Two cable looms, 15 and 13 mm thick, have to cross a robot above its lift drive, side by side and 44 mm apart, from 130 mm left to 120 mm right of the centre plane. The only support is the top edge of an upright steel plate, 12 mm thick, with two M4 threads 30 mm apart in line, both 25 mm left of the centre plane; the looms lie 17 mm ahead of the rear thread and 27 mm behind it. A cover closes the space 43 mm above that edge, a fitter's hand may press on the end with 30 N, and the yearly volume is 1,500.

One narrow edge has to carry a wide shelf, so stiffness decides. I use a flat plate of 5052 aluminium, 280 by 84 mm and 4 mm thick. It reaches 160 mm past the screws on the longer side. There, 30 N bends it about 1.3 mm; a 2 mm sheet would give eight times as much.

At the screw line the same push makes 4.8 N m, about 24 MPa between the holes. The plate weighs 0.25 kg.

Each loom gets four tie points. Each is a pair of slots, 8 by 4 mm, with a bridge of metal between them for the cable tie. With the thicker loom on top the stack is 19 mm high, well under the cover.

It is laser-cut without bends, and deburred because the cables lie on it. The corners are rounded to 6 mm.

CAD program (CadQuery, mm):

```python
"""Cable bridge. It carries the cables across, over the lift drive."""

import math
import cadquery as cq

SIDES = (1, -1)  # right and left, or front and rear
CLEAR = {3: 3.4, 4: 4.5, 5: 5.5, 6: 6.6, 8: 9, 10: 11}
STIFF_T = 4
STROKE = 60
ARM = 70
LINK_Y = 140
ROD_L = 100
THROW = STROKE / 2
REACH = math.sqrt(ARM**2 - THROW**2)
LEVER_Y = [s * LINK_Y - REACH for s in SIDES]
CRANK_Y = LEVER_Y[1] - ROD_L
UPRIGHT_X = -31
UPRIGHT_T = 12
BRIDGE_Y = CRANK_Y - 50
BRIDGE_SCREWS = (-15, -45)
BRIDGE_TIES, BRIDGE_ROW = (-130, -50, 35, 120), 22


def tie_slots(points, thickness):
    """Two slots at each point, which leave a bridge for a cable tie."""
    slots = [(x, y + s * 7) for x, y in points for s in SIDES]
    return cq.Workplane("XY").pushPoints(slots).rect(8, 4).extrude(thickness).edges("|Z").fillet(1.5)


bridge = (
    cq.Workplane("XY")
    .center(-5, 2)
    .rect(280, 84)
    .extrude(STIFF_T)
    .edges("|Z")
    .fillet(6)
    .cut(tie_slots([(x, s * BRIDGE_ROW) for x in BRIDGE_TIES for s in SIDES], STIFF_T))
)
screws = [(UPRIGHT_X + UPRIGHT_T / 2, CRANK_Y + y - BRIDGE_Y) for y in BRIDGE_SCREWS]
bridge = bridge.cut(cq.Workplane("XY").pushPoints(screws).circle(CLEAR[4] / 2).extrude(STIFF_T))

result = bridge
```
